An encoder without bearings of its own must sit exactly on a joint's axis in an MRI needle positioner. This part holds it, together with the joint's outer bearing.

Take z = 0 at the face the part stands on, and angles from the direction of its fixing screws.
- **Below:** a fixed bridge with two Ø2.5 reamed holes, 12.3 mm from the axis and 6.8 apart, for shoulder screws. A swinging eye, Ø18.4, turns 0.4 mm under z = 0.
- **Bearing:** Ø10 × 2.5, from z = 0 up. Its inner ring turns with an axle flange Ø7.2 that reaches z 3.3.
- **Encoder body:** Ø15 × 10.2, from z 3.8. Its fibre outlet, Ø4.4, leaves at −60°, z 11.2. It must come out for service and take no end load.
- **Lid:** one M2 screw at −125°, 11.4 mm from the axis; its tab rests at z 9.2.

Bearing load in a knock is 190 N. We build 20 a year.

Everything depends on two seats being in line, so after printing the cup in resin I ream the bearing seat, encoder seat and screw holes in one jig. A print at finished size would leave the reamers nothing sure to cut, so the seats and holes are drawn 0.2 mm smaller, at Ø9.8, Ø14.8 and Ø2.3.

The bearing seat is reamed to Ø10 and is 2.5 mm deep. A lip of Ø8.8 above it stops the outer ring and leaves the axle's flange free. This seat has no run-out: a reamer with the usual 45° lead would stop on the lip and leave the last 0.6 mm too tight for the bearing. So I use a reamer ground square at the end, which cuts the full Ø10 right up to the lip. The encoder stands on the floor at 3.8 in a bore reamed to Ø15. The bottom 2.5 mm of that bore is relieved to Ø15.3, where the reamer runs out.

To hold the encoder without end load, I clamp it from the side with two M3 set screws at −20° and 60°. The outside is Ø21, so the wall is 3 mm and gives each screw six turns of thread.

A slot open at the top lets the fibre outlet drop in with the encoder. The rim stands at 11.4 and steps down to 9.2 over 160°, which clocks the lid. An ear there is tapped M2. The lug for the shoulder screws is 3.6 mm thick.

CAD program (FreeCAD, mm):

```python
"""Left encoder cup."""

import math
import FreeCAD as App
import Part
from FreeCAD import Vector

LUG_X, LUG_W, LUG_SCREW_X, LUG_SCREW_Y = 15, 11.6, 12.3, 3.4
FIT_D = 2.5  # two shoulder screws in reamed holes dowel each cover and cup: an axis misses the remote centre of motion by 0.1 at most
BEARING_W = 2.5
SEAT_D = 10
SEAT_LIP_D = 8.8
PITCH = {2: 0.4, 3: 0.5}  # ISO coarse threads
ENCODER_D = 15
CUP_D, CUP_H, CUP_FLOOR, CUP_STEP, CUP_LUG_H = 21, 11.4, 3.8, 2.2, 3.6
OUTLET_AT, OUTLET_D, OUTLET_Z, OUTLET_R = -60, 4.4, 11.2, 13
EAR_AT, EAR_R, EAR_D = -125, 11.4, 5
CLAMP_SCREW_Z = 7.7
CLAMP_SCREW_AT = (-20, 60)
CUP_RELIEF = 2.5  # the reamer runs out into it
REAM_STOCK = 0.2  # both seats and the shoulder screws' holes are printed this much smaller, so that the reamers cut

Z = Vector(0, 0, 1)


def polar(r, degrees, z=0):
    return Vector(r * math.cos(math.radians(degrees)), r * math.sin(math.radians(degrees)), z)


def pin(d, z0, z1, x=0, y=0):
    """A cylinder along z."""
    return Part.makeCylinder(d / 2, z1 - z0, Vector(x, y, z0))


def radial_pin(d, r0, r1, degrees, z):
    """A cylinder that points away from the cup's axis."""
    return Part.makeCylinder(d / 2, r1 - r0, polar(r0, degrees, z), polar(1, degrees))


def make_left_encoder_cup():
    body = pin(CUP_D, 0, CUP_H)
    body = body.makeChamfer(1, [e for e in body.Edges if e.BoundBox.ZMax < 0.01])
    body = body.makeFillet(0.7, [e for e in body.Edges if e.BoundBox.ZMin > CUP_H - 0.01])

    lug = Part.makeBox(LUG_X - 4, LUG_W, CUP_LUG_H, Vector(4, -LUG_W / 2, 0))
    lug = lug.makeFillet(2, [e for e in lug.Edges if e.BoundBox.ZLength > 1])

    ear_at = polar(EAR_R, EAR_AT)
    ear = pin(EAR_D, 2, CUP_H - CUP_STEP, ear_at.x, ear_at.y)
    cup = body.fuse(lug).fuse(ear).removeSplitter()

    # the step that clocks the cap
    step = Part.makeCylinder(15, CUP_STEP + 1, Vector(0, 0, CUP_H - CUP_STEP), Z, 160)
    cup = cup.cut(step.rotated(Vector(0, 0, 0), Z, 160)).removeSplitter()

    seat_r = (SEAT_D - REAM_STOCK) / 2
    encoder_r = (ENCODER_D - REAM_STOCK) / 2
    outlet_w = OUTLET_D + 0.3
    slot = Part.makeBox(OUTLET_R, outlet_w, CUP_H + 1 - OUTLET_Z, Vector(0, -outlet_w / 2, OUTLET_Z))
    holes = [
        pin(2 * seat_r, 0, BEARING_W),  # blind, so its reamer is ground square at the end
        Part.makeCone(seat_r + 0.3, seat_r, 0.3),
        pin(SEAT_LIP_D, 0, CUP_FLOOR),
        pin(2 * encoder_r, CUP_FLOOR, CUP_H),
        Part.makeCone(encoder_r, encoder_r + 0.3, 0.3, Vector(0, 0, CUP_H - 0.3)),
        pin(ENCODER_D + 0.3, CUP_FLOOR, CUP_FLOOR + CUP_RELIEF),
        radial_pin(outlet_w, 0, OUTLET_R, OUTLET_AT, OUTLET_Z),
        slot.rotated(Vector(0, 0, 0), Z, OUTLET_AT),
        pin(2 - PITCH[2], 2, CUP_H - CUP_STEP + 0.1, ear_at.x, ear_at.y),
    ]
    for turn in CLAMP_SCREW_AT:
        holes.append(radial_pin(3 - PITCH[3], encoder_r - 0.2, CUP_D / 2 + 0.1, turn, CLAMP_SCREW_Z))
    for y in (-LUG_SCREW_Y, LUG_SCREW_Y):
        holes.append(pin(FIT_D - REAM_STOCK, 0, CUP_LUG_H, LUG_SCREW_X, y))
    for hole in holes:
        cup = cup.cut(hole)
    return cup.removeSplitter()


result = make_left_encoder_cup()
Part.show(result)
```
